This hub carries the bristles of a robot's side brush. All heights are above the floor.

- Drive: a hexagonal spindle, 3.8 mm across flats, under an 8 mm collar whose lower face is at 12.3 mm. Barbs on two of its sides spread below 4.9 mm, and its tip is at about 2 mm.
- The hub turns in a round recess 30 mm across with its roof at 14 mm. The body's underside is at 5 mm.
- Bristles are bought as 2 mm bundles, folded round a wire anchor and driven 4 mm deep. Their tips must press lightly on the floor at a radius of 43 mm.
- Three gaps between groups of bristles let dirt through.
- 4 mN m at 156 rpm. The user pulls the brush off by hand.
- Hair, grit and damp.
- Make 400,000 a year.

The bundles' wire anchors must bite into the hole's wall, so I use PP, which is tough and gives a little.

The holes point outwards and 9° down from 3.8 mm above the floor. Over the 29.5 mm to the tips that is a fall of 4.6 mm, so the bristles press on the floor and bend slightly. There are nine, in three groups at 30° spacing with 60° between groups. Moulding them would need a slide for each direction, so the hub is moulded plain and drilled as it is tufted.

The body is an open cup 27 mm across, which leaves over 1 mm in the recess. Solid blocks stand only where the holes go; the rest is thin wall.

A central post with a 3.95 mm hexagonal socket reaches up to the collar. At 4.9 mm the socket opens to a 5.2 mm hole, and the spindle's barbs catch on that step.

The part in build123d (millimetres):

```python
"""Brush hub."""

import math
from build123d import *

ADD, CUT = Mode.ADD, Mode.SUBTRACT
CENTRE = [(0, 0)]


def lean(height, degrees):
    return height * math.tan(math.radians(degrees))


DRAFT = 0.6
SPINDLE_HEX = 3.8
COLLAR_Z = 12.3
HUB_STEP_Z = 4.9
HUB_R = 13.5
HUB_Z = 1.5
TUFT_FANS = 3
TUFT_PITCH = 30
TUFT_ANGLES = [fan * 360 / TUFT_FANS + k * TUFT_PITCH for fan in range(TUFT_FANS) for k in (-1, 0, 1)]
TUFTS = len(TUFT_ANGLES)
TUFT_D = 2
TUFT_DEPTH = 4
TUFT_Z = 3.8
TUFT_DROOP = 9


def drafted(sketch, z0, z1, angle=DRAFT):
    """The sketch at z0, drawn out to z1 and narrowing on the way."""
    way = (0, 0, math.copysign(1, z1 - z0))
    solids = [Solid.extrude(face.moved(Pos(0, 0, z0)), (0, 0, z1 - z0)) for face in sketch.faces()]
    sides = lambda solid: [f for f in solid.faces() if f.bounding_box().size.Z > 0.01]
    return [solid.draft(sides(solid), Plane((0, 0, z0), z_dir=way), angle) if angle else solid for solid in solids]


def prism(sketch, z0, z1, mode=ADD, angle=DRAFT):
    add(drafted(sketch, z0, z1, angle), mode=mode)


def posts(places, d, z0, z1, mode=ADD, angle=DRAFT):
    """Round posts or cored holes, d across at z0 and narrowing towards z1."""
    height = abs(z1 - z0)
    with Locations(*[Plane((x, y, z0), z_dir=(0, 0, z1 - z0)).location for x, y in places]):
        standing = (Align.CENTER, Align.CENTER, Align.MIN)
        if angle:
            Cone(d / 2, d / 2 - lean(height, angle), height, align=standing, mode=mode)
        else:
            Cylinder(d / 2, height, align=standing, mode=mode)


def turned(profile, places=CENTRE, mode=ADD):
    """Revolves a profile of (r, z) or (r, z, fillet) corners about upright axes."""
    with BuildPart() as body:
        with BuildSketch(Plane.XZ) as section:
            add(outline([corner[:2] for corner in profile]))
            for r, z, radius in (corner for corner in profile if len(corner) == 3):
                fillet(section.vertices().sort_by_distance((r, z, 0))[0], radius)
        revolve(axis=Axis.Z)
    with Locations(*places):
        add(body.part, mode=mode)


def outline(corners, radius=0):
    clockwise = sum((b[0] - a[0]) * (b[1] + a[1]) for a, b in zip(corners, corners[1:] + corners[:1])) > 0
    with BuildSketch() as shape:
        Polygon(*(corners[::-1] if clockwise else corners), align=None)
        if radius:
            fillet(shape.vertices(), radius)
    return shape.sketch


def spokes(count, r0, r1, width, start=0):
    with BuildSketch() as shape:
        with PolarLocations((r0 + r1) / 2, count, start):
            Rectangle(r1 - r0, width)
    return shape.sketch


def hexagon(flats):
    with BuildSketch() as shape:
        RegularPolygon(flats / 2, 6, major_radius=False, rotation=30)
    return shape.sketch


def tuft_place(k):
    """Where a tuft leaves the hub, with +x along its bristles."""
    return Rot(0, 0, TUFT_ANGLES[k]) * Pos(HUB_R, 0, TUFT_Z) * Rot(0, TUFT_DROOP, 0)


drilled = True

r, floor_z, top = HUB_R, HUB_Z + 1.6, COLLAR_Z - 1.3
with BuildPart() as hub:
    turned([(0, HUB_Z + 0.4), (7, HUB_Z + 0.4), (7.6, HUB_Z), (r - 0.05, HUB_Z, 0.6), (r + 0.1, top), (r - 1.2, top), (r - 1.35, floor_z), (0, floor_z)])
    for start in (-TUFT_PITCH, 0, TUFT_PITCH):
        prism(spokes(TUFT_FANS, r - TUFT_DEPTH - 1.3, r - 0.6, 3.4, start), floor_z, TUFT_Z + 2.5)
    posts(CENTRE, 7.4, floor_z, COLLAR_Z)
    prism(hexagon(SPINDLE_HEX + 0.15), COLLAR_Z, HUB_STEP_Z, CUT)
    posts(CENTRE, 5.2, COLLAR_Z, COLLAR_Z - 0.7, CUT, 45)
    posts(CENTRE, 5.2, HUB_Z, HUB_STEP_Z, CUT)
    if drilled:
        with BuildPart(mode=Mode.PRIVATE) as hole:
            turned([(0, 1), (TUFT_D / 2, 1), (TUFT_D / 2, -TUFT_DEPTH), (0, -TUFT_DEPTH - 0.3 * TUFT_D)])
        with Locations(*[tuft_place(k) * Rot(0, 90, 0) for k in range(TUFTS)]):
            add(hole.part, mode=CUT)

result = hub.part
```
